A plain 30 h7 shaft turns this ring at up to 1,500 rpm, and the ring must lock to it with hand tools from the front. It runs on nine 9.525 mm balls on a 46 mm pitch circle, under 11.3 kN radial and 2.2 kN axial at standstill; the shaft may be dimpled for full thrust. On each side, counted from the ball plane, a rubber lip of 39.8 mm free diameter rubs near 7 mm, and a pressed-on shield with a 40.1 mm bore, within 0.05 mm, sits between 7.9 and 9.8 mm. The cage's bore is 41.2 mm. The finished bearing enters its housing edgewise through a round mouth, so no point of the ring's lengthwise section may lie more than 29.8 mm from the bearing's centre, where the shaft's axis crosses the ball plane. Yearly need: 20,000.

The ring needs hard tracks and soft threads. I use 100Cr6, forged, turned and tapped, then hardened only under the raceway and seal lands, ground and honed.

The outside is 40.2 mm: 0.4 mm tight for the lips, 0.1 mm for the shields, and 0.5 mm clear of the cage. The bore is ground to 30.01 mm, so the ring slides onto the shaft. The raceway radius is 4.95 mm.

Two M6 threads, 120 degrees apart, take set screws that press the shaft against the far side of the bore. They sit 17.2 mm forward of the ball plane, beyond the shield, in an end that runs out to 22.2 mm. Their mouths are countersunk to 6.7 mm, because lip and shield slide over them at assembly.

A sharp corner at that end would lie 29.95 mm from the bearing's centre and jam in the housing's mouth. Rounded 1.5 mm, it reaches 29.3 mm, and it also leads the lips and shields on.

The part in OpenSCAD (millimetres):

```openscad
// Inner ring.

$fn = 180;

BORE_D = 30.01;  // bore 30 +0.018/0, for a shaft 30 h6 to h8
INNER_D = 40.2;
INNER_W = 38.1;
SHORT_END = 15.9;
BORE_CHAMFER = 1;
INNER_EDGE_R = 1.5;
BALL_D = 9.525;
PITCH_D = 46;
RACE_R = 4.95;
RADIAL_PLAY = 0.02;
SCREW_D = 6;
SCREW_FROM_END = 5;
SCREW_SINK_D = 6.7;
SCREW_ANGLES = [210, 330];
LONG_END = INNER_W - SHORT_END;
SCREW_Z = LONG_END - SCREW_FROM_END;
INNER_RACE_AT = (PITCH_D - BALL_D) / 2 - RADIAL_PLAY / 4 + RACE_R;  // radii of the groove arcs' centres
eps = 0.01;

// A place at radius r from the shaft, its z pointing outward.
module radial(angle, r, z) {
    rotate([0, 0, angle]) translate([r, 0, z]) rotate([0, 90, 0]) children();
}

module section() {
    difference() {
        hull() {
            polygon([
                [BORE_D / 2, -SHORT_END + BORE_CHAMFER],
                [BORE_D / 2 + BORE_CHAMFER, -SHORT_END],
                [BORE_D / 2 + BORE_CHAMFER, LONG_END],
                [BORE_D / 2, LONG_END - BORE_CHAMFER]
            ]);
            for (y = [-SHORT_END + INNER_EDGE_R, LONG_END - INNER_EDGE_R])
                translate([INNER_D / 2 - INNER_EDGE_R, y]) circle(INNER_EDGE_R);
        }
        translate([INNER_RACE_AT, 0]) circle(RACE_R);
    }
}

// Countersunk at 90 degrees, from the mouth at z = 0 down to the shaft's axis.
module screw_hole() {
    translate([0, 0, -INNER_D / 2]) cylinder(d = SCREW_D, h = INNER_D / 2 + eps);
    translate([0, 0, -SCREW_SINK_D / 2])
        cylinder(r1 = 0, r2 = SCREW_SINK_D / 2 + eps, h = SCREW_SINK_D / 2 + eps);
}

difference() {
    rotate_extrude() section();
    for (a = SCREW_ANGLES)
        radial(a, INNER_D / 2, SCREW_Z) screw_hole();  // lip and shield pass over these mouths
}
```
